Each free-rolling side wheel of a small underwater robot needs an axle that turns with the wheel in a plain plastic bearing.

Distances run outward from the outer end of the bearing:
- The bearing bore goes from -13.6 mm to 0. It tapers from 6.3 to 6.5 mm across and is lubricated by pool water.
- The wheel's hub starts at 0.4 mm. Its blind hole is 5.9 mm across and 13.3 mm deep, and must grip the axle for good.
- Inside the tray the axle is held by a DIN 6799 clip, size 5, 0.7 mm thick. The tray's wall there is at -13.6 mm, and there is free room behind it. The wheel may float by about 2 mm.
- Worst load: the robot full of water is set down on its two side wheels, 50 N on each, 4.5 mm outside the bearing.
- Sand, salt and chlorine; about 60 rpm.

Make 60,000 a year.

Salt and chlorine call for 316, and 60,000 small pins a year suit a cold header, which cuts and points them from wire. The clip's groove is rolled, and so is a knurl where the hub grips. A smooth pin would press only 0.05 mm into the wall of the hub's hole, and its grip would fade as the plastic creeps; the knurl's crests bite 0.15 mm deep. It has 36 straight ridges, 6.2 mm across the crests and 5.8 mm across the furrows, and runs from 20 to 30 mm from the inner end. That keeps it inside the hub and clear of the bearing.

The pin is 6 mm across. The hub's hole is 0.1 mm smaller, and the bearing keeps at least 0.26 mm of play for water and fine sand. At the end of the bearing the load bends it by 50 x 4.5 = 225 N mm, so the stress is 32 x 225 / (π x 6³) = 11 MPa, which is very little.

It is 31.5 mm long: 13.3 mm in the hub, the gap and the bearing, and the rest for the clip. The groove, 5 mm across and 0.75 mm wide, starts 1.5 mm from the inner end. It only takes end thrust, so the smaller section there does no harm. Both ends have 0.5 mm chamfers to lead them in.

The model, in FreeCAD:

```python
"""Axle pin, knurled where the wheel's hub grips it. Z = 0 is the inner end, 17.8 mm inward of the bearing's outer end; +Z points outward."""

import math

import FreeCAD as App
import Part
from FreeCAD import Vector

AXLE_D = 6
AXLE_LENGTH = 31.5
CLIP_AT = 1.5
CLIP_D, CLIP_GROOVE = 5, 0.75  # DIN 6799
KNURL, KNURL_CREST, KNURL_ROOT, RIDGES = (20, 30), 6.2, 5.8, 36  # straight, and wholly inside the hub


def outline(*corners):
    """A closed outline of lines."""
    return Part.Face(Part.makePolygon([*corners, corners[0]]))


def spun(*corners):
    """A profile in radius and height, revolved about an upright axis."""
    profile = outline(*[Vector(x, 0, z) for x, z in corners])
    return profile.revolve(Vector(0, 0, 0), Vector(0, 0, 1), 360)


r, core, (low, high) = AXLE_D / 2, KNURL_ROOT / 2 - 0.2, KNURL
ridges = []
for k in range(2 * RIDGES):
    radius = (KNURL_CREST, KNURL_ROOT)[k % 2] / 2
    angle = math.radians(k * 180 / RIDGES)
    ridges.append(Vector(radius * math.cos(angle), radius * math.sin(angle), low))

# the groove takes a DIN 6799 clip, size 5
pin = spun(
    (0, 0),
    (r - 0.5, 0),
    (r, 0.5),
    (r, CLIP_AT),
    (CLIP_D / 2, CLIP_AT),
    (CLIP_D / 2, CLIP_AT + CLIP_GROOVE),
    (r, CLIP_AT + CLIP_GROOVE),
    (r, low),
    (core, low),
    (core, high),
    (r, high),
    (r, AXLE_LENGTH - 0.5),
    (r - 0.5, AXLE_LENGTH),
    (0, AXLE_LENGTH),
)
knurl = outline(*ridges).extrude(Vector(0, 0, high - low))  # the knurl, round the core

result = pin.fuse(knurl).removeSplitter()
Part.show(result)
```
